- Crosspiece of the fork that holds a track's idler. It passes the push of a grease tensioner to the fork's two arms. Datum: the tensioner's axis.
- Arms: 304, 12 mm thick and 40 mm high, centred on the axis, inner faces 103 mm apart.
- Tensioner: a 30 mm ram bears on the rear face. Its M20 stud reaches 44 mm beyond that face and takes a locking nut 24 mm high in front.
- Room: 44 mm below the axis and 71 mm above.
- Worst load: 14.3 kN along the axis, when the drive stalls in reverse at peak torque.
- Mud and fresh water; 120 pieces a year.

This is a short beam loaded in the middle, and the stud's hole sits just where it bends most. So the plate is widest there: a 76 mm disc on a bar 34 mm high.

With 14.3 kN over a 103 mm span the moment is at most 368 N m. Beside the 21 mm hole, 55 mm of height and 20 mm of thickness see 100 MPa. A plain 34 mm bar would keep only 13 mm there and see about 425 MPa, far over yield.

The 20 mm thickness also suits the stud, for it leaves exactly the 24 mm that the nut needs. The bar is 3 mm lower than the arms above and below, which gives the welds a ledge. The disc stays 6 mm inside the room below. Laser-cut 304 plate gives this outline in one cut and welds to the arms.

The model, in OpenSCAD:

```openscad
// Fork yoke.

$fn = 96;

CLEAR = [[3, 3.2], [5, 5.5], [6, 6.6], [8, 9], [10, 11], [12, 13], [20, 21]];
BEAM_W = 140;
BEAM_T = 5;
BEAM_INSIDE = BEAM_W - 2 * BEAM_T;
FORK_PLAY = 1.5;
FORK_T = 12;
FORK_H = 40;
YOKE_T = 20;
YOKE_D = 76;
FORK_INSIDE = BEAM_INSIDE - 2 * (FORK_PLAY + FORK_T);
ROD_D = 20;

module yoke() {
    linear_extrude(height = YOKE_T)
        difference() {
            union() {
                square([FORK_INSIDE, FORK_H - 6], center = true);
                circle(d = YOKE_D);
            }
            circle(d = lookup(ROD_D, CLEAR));
        }
}

yoke();
```
